This wall divides a laser cutter's cutting chamber from the electrical bay on its left. x runs from its chamber face into the bay, y back from its front edge, z up from its foot.

- Front and rear wall stand 676 mm apart, base plate and roof 743.
- The front wall's header has a flange 2 mm thick, which runs back right under the roof to y 20.
- The rear wall has pressed-in nuts M4 at x 12, z 14/371/736; they are 7.9 across and stand 2 mm forward of it.
- Screws at x 12: M5 into the base plate, y 138/228/538; M4 from the roof, y 38/338/638.
- Cross tubes, 60 wide and 40 high, pass its foot at y 68/608.
- A gantry clears the chamber side by 6 mm.
- Door hinges, through the front wall: x 11.5, z 223/663; two M4 each, 30 apart.
- Chamber side, M4: chain tray, y 228/343/458, z 360; lamp, y 78/378, z 667.
- Bay side: switchgear plate on welded bosses, y 103/583, z 182/692.
- Grommets for 32 mm holes (y/z): 628/387, 28/117, 498/25, 38/682.
- Lifting blocks at the top, y 88/638, carry 1.4 kN together (280 kg x 9.81 / 2).
- 300 a year.

The wall has to stay flat on the side where the gantry runs. I fold it from one 2 mm sheet of DC01, with a 22 mm flange on every edge. All flanges point into the electrical bay; in the chamber they would stand in the gantry's way, which has only 6 mm.

They give faces for welding at front and rear, and for screws at floor and roof. The front one also lies behind the door's hinges, so their screws clamp 4 mm of steel instead of 2.

The foot is cut out 62 x 41 mm round each cross tube, 1 mm clear at the sides and top. Tray, lamp and roof screw into pressed-in nuts, since 2 mm of sheet holds fewer than three turns of M4.

When the machine is lifted, the three floor screws don't share the load equally: two stand in front, round y 183, and one alone at the rear. If the load hangs midway between the lifting blocks, at y 363, the rear screw may pull with 700 N (1373 x (363 - 183) / (538 - 183)) and bends the flange over the 10 mm to the web. That needs a proof lift.

The model, in FreeCAD:

```python
"""Left partition, drawn in the machine's coordinates.

x runs to the right, away from the electrical bay. The chamber face lies at x -218, the front edge at y 22 and the foot at z 33.
"""

import FreeCAD as App
import Part
from FreeCAD import Vector
import math

RIGHT, LEFT, BACK, FRONT, UP, DOWN = (Vector(*v) for v in ((1, 0, 0), (-1, 0, 0), (0, 1, 0), (0, -1, 0), (0, 0, 1), (0, 0, -1)))


def both(half, mid=0):
    return (mid - half, mid + half)


def row(count, pitch, mid=0):
    return [mid + (k - (count - 1) / 2) * pitch for k in range(count)]


def grid(xs, ys, zs):
    """All points with these coordinates; each is one number or several."""
    xs, ys, zs = (v if isinstance(v, (list, tuple)) else [v] for v in (xs, ys, zs))
    return [Vector(x, y, z) for x in xs for y in ys for z in zs]


CLEARANCE = {4: 4.5, 5: 5.5}
CLINCH = {4: 5.4}  # holes for self-clinching nuts in 2 mm sheet
WALL = 2  # cabinet sheet; bends have one thickness of inside radius
CORNER_GAP = 0.2
DEPTH = 720
BOTTOM = 27
CLAD = 20  # depth of the cladding over the grey cabinet
MID_X = 52  # middle of chamber, table and source
CHAMBER = both(270, MID_X)
BLACK_BOTTOM = 174
CAB_Y, CAB_Z = (CLAD, DEPTH - CLAD), (BOTTOM + 6, 776)
INNER_Y = (CAB_Y[0] + WALL, CAB_Y[1] - WALL)
FLANGE, FLANGE_LINE = 22, 12
FLANGE_X = CHAMBER[0] - FLANGE_LINE
PARTITION_GROMMETS = [Vector(CHAMBER[0], y, z) for y, z in ((650, 420), (50, 150), (520, 58), (60, 715))]
CABLE_HOLE = 32
DOOR_SEAM = 79
DOOR_GAP = 3
DOOR_W = 323
DOOR_H = 604
DOOR_Z = BLACK_BOTTOM + DOOR_H / 2
PIVOT = 7
HINGE_ZS = both(220)
DOOR_X = (-PIVOT, DOOR_W - PIVOT)  # a door's datum is its hinge line
PANEL_SCREW_Z = (47, 404, 769)
CROSS_TUBE = (60, 40)
CROSS_Y = (90, 630)
GIRDER_Z = CAB_Z[0] + CROSS_TUBE[1]
CHAIN_TRAY_Z = 366
LEFT_DOOR_X = DOOR_SEAM - DOOR_GAP / 2 - DOOR_X[1]
LAMP_Y, LAMP_Z = 250, 700

FLOOR_SCREWS = grid(FLANGE_X, (160, 560, 250), CAB_Z[0] + WALL)
ROOF_SCREWS = grid(FLANGE_X, row(3, 300, DEPTH / 2), CAB_Z[1])
LEFT_HINGE_SCREWS = grid(LEFT_DOOR_X + 9, INNER_Y[0] + WALL, [DOOR_Z + hinge + z for hinge in HINGE_ZS for z in both(15)])
CHAIN_TRAY_SCREWS = grid(CHAMBER[0], row(3, 115, 365), CHAIN_TRAY_Z + 27)
LAMP_SCREWS = grid(CHAMBER[0], both(150, LAMP_Y), LAMP_Z)


def block(xs, ys, zs):
    """A box between these coordinates."""
    return Part.makeBox(xs[1] - xs[0], ys[1] - ys[0], zs[1] - zs[0], Vector(xs[0], ys[0], zs[0]))


def holes(points, way, d):
    """A cylinder through the sheet at each point."""
    return [Part.makeCylinder(d / 2, WALL, p, way) for p in points]


def folded_rim(middle, rim, wide, long):
    """The bend and the flange on one side of a pan that faces right; wide and long are half sizes."""
    along = RIGHT.cross(rim)
    deep = FLANGE / 2
    inside, outside = WALL, 2 * WALL

    def at(u, v, w):
        return middle + RIGHT * u + rim * v + along * w

    # bend, between the corner reliefs
    start = 2 * WALL - long
    u, v = deep - outside, wide - outside  # centre of the bend
    slant = math.sqrt(0.5)
    outer = Part.Arc(at(u + outside, v, start), at(u + outside * slant, v + outside * slant, start), at(u, v + outside, start))
    inner = Part.Arc(at(u, v + inside, start), at(u + inside * slant, v + inside * slant, start), at(u + inside, v, start))
    profile = Part.Wire([
        outer.toShape(),
        Part.makeLine(at(u, v + outside, start), at(u, v + inside, start)),
        inner.toShape(),
        Part.makeLine(at(u + inside, v, start), at(u + outside, v, start)),
    ])
    bend = Part.Face(profile).extrude(along * (-2 * start))

    # flange, almost to the corners
    start = WALL + CORNER_GAP - long
    corners = [(-deep, wide - WALL), (u, wide - WALL), (u, wide), (-deep, wide), (-deep, wide - WALL)]
    profile = Part.makePolygon([at(a, b, start) for a, b in corners])
    flange = Part.Face(profile).extrude(along * (-2 * start))
    return [bend, flange]


# A wall from front to back, flanged all round
x = CHAMBER[0]
web_x = (x - WALL, x)
middle = Vector(x - FLANGE / 2, sum(INNER_Y) / 2, sum(CAB_Z) / 2)
half_y, half_z = (INNER_Y[1] - INNER_Y[0]) / 2, (CAB_Z[1] - CAB_Z[0]) / 2
web = block(web_x, (INNER_Y[0] + 2 * WALL, INNER_Y[1] - 2 * WALL), (CAB_Z[0] + 2 * WALL, CAB_Z[1] - 2 * WALL))
rims = []
for rim in (BACK, FRONT):
    rims += folded_rim(middle, rim, half_y, half_z)
for rim in (UP, DOWN):
    rims += folded_rim(middle, rim, half_z, half_y)
wall = web.multiFuse(rims).removeSplitter()

wall = wall.cut(block(both(FLANGE, x), (CLAD, CLAD + FLANGE + CORNER_GAP), (CAB_Z[1] - 2 * WALL, CAB_Z[1])))  # room for the header's flange
wall = wall.fuse(block(web_x, (INNER_Y[0] + 2 * WALL, CLAD + FLANGE - WALL), (CAB_Z[1] - 2 * WALL, CAB_Z[1] - WALL))).removeSplitter()  # the web reaches up to it

cuts = []
for z in PANEL_SCREW_Z:
    cuts.append(block((FLANGE_X - FLANGE, FLANGE_X + 5), both(WALL, INNER_Y[1]), both(5, z)))  # notches for the rear wall's nuts
cuts += holes(FLOOR_SCREWS, DOWN, CLEARANCE[5])
for y in CROSS_Y:
    cuts.append(block(both(FLANGE, x), both(CROSS_TUBE[0] / 2 + 1, y), (CAB_Z[0], GIRDER_Z + 1)))
cuts += holes(PARTITION_GROMMETS, LEFT, CABLE_HOLE)
cuts += holes(LEFT_HINGE_SCREWS, FRONT, CLEARANCE[4])
cuts += holes(ROOF_SCREWS, DOWN, CLINCH[4])
cuts += holes(CHAIN_TRAY_SCREWS + LAMP_SCREWS, LEFT, CLINCH[4])

result = wall.cut(cuts).removeSplitter()
Part.show(result)
```
